Each of the sixteen stages of our well pump needs a floor that holds a ceramic wear ring and parts the stage from the one below. Heights are from the floor's underside.

The ring is 1.5 mm thick with a 33 mm bore. Its rim narrows from 41 mm at the bottom to 39 mm at the top and has two flats, 39.5 mm apart. Its top face must stand at 2.7 mm, and it may neither turn nor lift. The impeller rests on that face, and its 32 mm skirt spins inside the ring.

Diffusers above and below clamp the floor's edge, outside 65.3 mm diameter, with 3.5 kN. They leave a pocket 2 mm high and 68.3 mm across. Seven vanes below support the underside from 28 mm diameter outward. The lowest floor lies on a flat ring instead, from 48 to 68 mm.

The test pressure of 10.2 bar, shared by sixteen stages, presses down on it. The water carries fine sand. We need 320,000 a year.

Holding a brittle ring without screws or glue decides the process: the plate is injection moulded round it. The plastic closes over the lowest 0.8 mm of the bevelled rim, so the ring cannot lift, and fills in against its flats, so it cannot turn. A 1.2 mm ledge underneath takes the impeller's thrust.

Polycarbonate shrinks little and evenly, which keeps a thin disc flat. The clamped edge has about 264 mm², so it carries 3,500 / 264 = 13 MPa.

The disc is 2 mm thick to fill the pocket. One stage's share of the pressure, 10.2 / 16 = 0.64 bar, pushes it down with about 156 N. The vanes or the flat ring underneath take that, so no stiffening ribs are needed.

The 34 mm bore stands back from the ceramic's 33 mm, so the skirt runs against ceramic and not plastic. The outside is 67.8 mm, with a flat 0.4 mm deep at one side for the gate, whose scar then stays clear of the diffuser.

CAD program (FreeCAD, mm):

```python
"""Stage plate."""

import FreeCAD as App
import Part
from FreeCAD import Vector

PLATE_R, PLATE_T, GATE_FLAT, WEAR_D, WEAR_FLATS, WEAR_T, WEAR_Z = 33.9, 2, 33.5, 41, 39.5, 1.5, 1.2
SKIRT_D = 32
EYE_GAP = 0.5


def ring(bore, outside, height):
    return Part.makeCylinder(outside / 2, height).cut(Part.makeCylinder(bore / 2, height))


def make_wear_ring():
    """The plate laps over its bevelled rim, and its flats keep it from turning."""
    wear = Part.makeCone(WEAR_D / 2, WEAR_D / 2 - 1, WEAR_T)
    wear = wear.common(Part.makeBox(WEAR_FLATS, 2 * WEAR_D, WEAR_T, Vector(-WEAR_FLATS / 2, -WEAR_D, 0)))
    return wear.cut(Part.makeCylinder(SKIRT_D / 2 + EYE_GAP, WEAR_T))


plate = ring(SKIRT_D + 2, 2 * PLATE_R, PLATE_T)
plate = plate.cut(make_wear_ring().translated(Vector(0, 0, WEAR_Z)))
# keeps the gate's scar clear of the diffuser
plate = plate.cut(Part.makeBox(PLATE_R, 2 * PLATE_R, PLATE_T, Vector(GATE_FLAT, -PLATE_R, 0)))

result = plate
Part.show(result)
```
